On the right flank of a circuit breaker's case, 264 mm high, a joint between two mouldings runs upright 58 mm in front of the rear face and has to be covered by an insulating panel. Measured forward from the rear face and up from the underside, the flank offers four holes 4 mm in diameter and 3.3 mm deep, at 40 and 76 mm forward and 40 and 224 mm up, the upper two lengthened by 2 mm in height; the front cover's lip begins at 92.2 mm and stands 2 mm proud of the flank, and the panel should lie flush with it. Switchboard builders may add an interlock, which needs two openings 11 mm wide that stay shut until then, one curving through (63, 111), (70, 99.5) and (73.5, 87), the other running from (73.5, 59) to (76, 56); use is indoors at up to 40 °C, and 10,000 are needed a year.

A flat panel, 2 mm thick to lie flush with the cover's lip, reaches 92 mm forward and so covers the joint with 34 mm to spare. I mould it in flame-retardant polycarbonate, which insulates and takes the pegs and both knock-outs in one shot.

Four pegs 3 mm long hold it without screws. Each is a cross of two 1.2 mm ribs, 4.09 mm over its edges, so only these narrow edges crush in the 4 mm holes. The lengthened upper holes take up differences in height between panel and case. The pegs' tips are chamfered by 0.3 mm to find their holes.

The interlock's openings are outlined by a groove 1 mm wide and 1.6 mm deep in the outer face. A groove 0.8 mm deep would leave 1.2 mm, too thick to break out: polycarbonate is tough, and at a shear strength of 40 MPa even the shorter outline, 42 mm round, would take 42 x 1.2 x 40 = 2,000 N. The 0.4 mm left under the deeper groove keeps the openings shut, and can be struck out from one end, with the panel off the case: the half circle there, 17 mm round, takes 17 x 0.4 x 40 = 270 N. Once open, the curved one reaches back to 63 - 5.5 = 57.5 mm and bares the joint over a height of about 5 mm, at 111 mm up; the joint must be covered there with insulating tape before the panel goes back on. The outer edges are rounded by 1 mm. The rear edge has two notches, 5 mm high.

The model, in CadQuery:

```python
"""Right side panel. Insulating panel over the joint of the case, with two knock-outs for an interlock.

x = 0 is the case's flank, y = 0 its rear face and z = 0 its underside; forward is -y.
"""

from math import atan2, degrees, dist

import cadquery as cq


def heading(a, b):
    return degrees(atan2(b[1] - a[1], b[0] - a[0]))


BLANK_R = 1.5
EDGE_R = 1
PANEL_T = 2
NOTCH_Z, NOTCH_H, NOTCH_D = (74, 174), 5, 9  # notches in the rear edges
PANEL_Y, PANEL_Z, PANEL_STEP, PANEL_CORNER = -92, (1, 261), 4, 3
PEG_D, PEG_L, PEG_RIB, CRUSH = 4, 3, 1.2, 0.09  # pegs of two crossed ribs, whose edges crush in their holes
PEGS = [(y, z) for y in (-40, -76) for z in (40, 224)]
KNOCKOUT_ARC, KNOCKOUT_SLOT, KNOCKOUT_W, KNOCKOUT_GROOVE = ((-63, 111), (-70, 99.5), (-73.5, 87)), ((-73.5, 59), (-76, 56)), 11, (1, 1.6)  # the groove's depth leaves 0.4 to strike out
EDGE_BREAK = 0.3


def crush_pegs(points, hole):
    """Two crossed ribs at each point, whose edges crush in a hole."""
    base = cq.Workplane("YZ", origin=(-PEG_L, 0, 0)).pushPoints(points)
    ribs = base.rect(2 * hole, PEG_RIB).extrude(PEG_L)
    cross_ribs = (
        cq.Workplane("YZ", origin=(-PEG_L, 0, 0))
        .pushPoints(points)
        .rect(PEG_RIB, 2 * hole)
        .extrude(PEG_L)
    )
    discs = (
        cq.Workplane("YZ", origin=(-PEG_L, 0, 0))
        .pushPoints(points)
        .circle((hole + CRUSH) / 2)
        .extrude(PEG_L)
    )
    return ribs.union(cross_ribs).intersect(discs)


def knockouts(width, depth):
    """The curved and the straight knock-out, sunk from the outer face."""
    start, middle, end = KNOCKOUT_ARC
    a, b = KNOCKOUT_SLOT
    curved = (
        cq.Workplane("YZ", origin=(PANEL_T, 0, 0))
        .moveTo(*start)
        .threePointArc(middle, end)
        .offset2D(width / 2)
        .extrude(-depth)
    )
    straight = (
        cq.Workplane("YZ", origin=(PANEL_T, 0, 0))
        .center((a[0] + b[0]) / 2, (a[1] + b[1]) / 2)
        .slot2D(dist(a, b) + width, width, heading(a, b))
        .extrude(-depth)
    )
    return curved.union(straight)


(low, high), (groove_w, groove_d) = PANEL_Z, KNOCKOUT_GROOVE

rear = cq.Workplane("XY", origin=(0, -NOTCH_D, low + PANEL_STEP)).box(
    PANEL_T, NOTCH_D, high - low - 2 * PANEL_STEP, centered=False
)
notches = (
    cq.Workplane("YZ")
    .pushPoints([(0, z) for z in NOTCH_Z])
    .rect(2 * NOTCH_D, NOTCH_H)
    .extrude(PANEL_T)
)
panel = (
    cq.Workplane("XY", origin=(0, PANEL_Y, low))
    .box(PANEL_T, -NOTCH_D - PANEL_Y, high - low, centered=False)
    .edges("|X and <Y")
    .fillet(PANEL_CORNER)
    .union(rear)
    .cut(notches)
)
panel = panel.edges("|X").filter(lambda e: e.Center().y > -NOTCH_D - 1).fillet(BLANK_R)
panel = panel.faces(">X").edges().fillet(EDGE_R)

groove = knockouts(KNOCKOUT_W + groove_w, groove_d).cut(knockouts(KNOCKOUT_W - groove_w, groove_d))
pegs = crush_pegs(PEGS, PEG_D).faces("<X").edges().chamfer(EDGE_BREAK)

result = panel.cut(groove).union(pegs)
```
